Please design the lid of a 250 mm square instrument box on a field robot. Datum: the box's middle, x left, y rearward.

A mast plate fills the front left corner. Its edges lie at x = -8 and y = -4, and their corner is cut off by 50 mm each way. The lid must come off while the mast stands.

It rests on M3 threaded standoffs, 5.4 mm across and 3 mm above the rim, at (±105, 113), (±35, 113), (-105, -113), (-35, -113) and (12, -22). Their places scatter by 0.4 mm. Soft foam fills the gap.

On the lid:

- 2 kg of instruments at (-65, 20)
- push buttons with 12 mm threads at (45, 36) and (67, 36)
- a data socket, 23.6 mm barrel, at (101, 34), with M3 screws at (-9.5, -12) and (9.5, 12) from its middle

It stands in the rain. Ten a year.

A flat plate does it: laser cut from 5052-H32, deburred and powder coated, with no bends.

The standoffs stand in rows 226 mm apart, and the instruments sit between them. If a strip 100 mm wide carries the 20 N, 3 mm sheet bends about 0.3 mm. The same 3 mm gives the data socket's two M3 screws six turns of thread, so they need no nuts.

The outline is the full 250 mm square less the mast plate's corner, with a 0.5 mm gap along all three edges. The lid lifts straight up past the mast.

The seven screw holes are 3.8 mm. An M3 screw floats 0.4 mm each way in them, which takes up the scatter, and the lid still bears on a ring of each standoff, 0.8 mm wide when centred and 0.4 mm at its narrowest. The buttons get 12.2 mm holes and the socket 24 mm. The seven screw holes and the socket's two threads are plugged while the lid is powder coated: a coat of 0.08 mm would cut the float to 0.32 mm, less than the scatter, and clog the threads.

The model, in FreeCAD:

```python
"""Box lid. Comes off by itself, and leaves the mast standing."""

import math

import FreeCAD as App
import Part
from FreeCAD import Vector

BOX = 250
BOX_Y = -76
LID_T = 3
RIM_SCREWS = [(x, y) for x in (-105, -35, 35, 105) for y in (-113, 113)]  # this and the next two lines: from the box's middle
BUTTONS, DATA_SOCKET = [(45, 36), (67, 36)], (101, 34)
LEDGE_SCREW = (12, -22)
LID_HOLE = 3.8
DATA_HOLE, DATA_SCREWS = 24, [(-9.5, -12), (9.5, 12)]  # D-size panel cut-out
BUTTON_HOLE = 12.2
MAST_X = 58
MAST_Y = -136
PLATE_X = -66
PLATE_Y = 56
PLATE_CORNER = 50
PLATE_PLAY = 0.5


def shifted(points, dx, dy):
    return [(x + dx, y + dy) for x, y in points]


MAST_IN_BOX = (MAST_X, MAST_Y - BOX_Y)
PLATE_SCREWS = [(x, y) for x, y in RIM_SCREWS if x > 0 > y]
LID_SCREWS = [*[p for p in RIM_SCREWS if p not in PLATE_SCREWS], LEDGE_SCREW]


def mast_corner(grown, right=BOX / 2, front=-BOX / 2):
    """The mast plate's corner of the box, seen from the box's middle, with its three inner edges moved out by grown."""
    x, y = MAST_IN_BOX[0] + PLATE_X - grown, MAST_IN_BOX[1] + PLATE_Y + grown
    cut = PLATE_CORNER + grown * (2 - math.sqrt(2))
    points = [(x, front), (right, front), (right, y), (x + cut, y), (x, y - cut), (x, front)]
    return Part.Face(Part.makePolygon([Vector(px, py, 0) for px, py in points]))


lid = Part.makeBox(BOX, BOX, LID_T, Vector(-BOX / 2, -BOX / 2, 0))
lid = lid.cut(mast_corner(PLATE_PLAY).extrude(Vector(0, 0, LID_T)))

# the three box corners that are left
corners = [e for e in lid.Edges
           if min(abs(e.CenterOfMass.x), abs(e.CenterOfMass.y)) > BOX / 2 - 0.01]
lid = lid.makeFillet(2, corners)

holes = []
for places, d in ((LID_SCREWS, LID_HOLE), (BUTTONS, BUTTON_HOLE), ([DATA_SOCKET], DATA_HOLE), (shifted(DATA_SCREWS, *DATA_SOCKET), 3)):
    for x, y in places:
        holes.append(Part.makeCylinder(d / 2, LID_T, Vector(x, y, 0)))
lid = lid.cut(holes)

result = lid
Part.show(result)
```
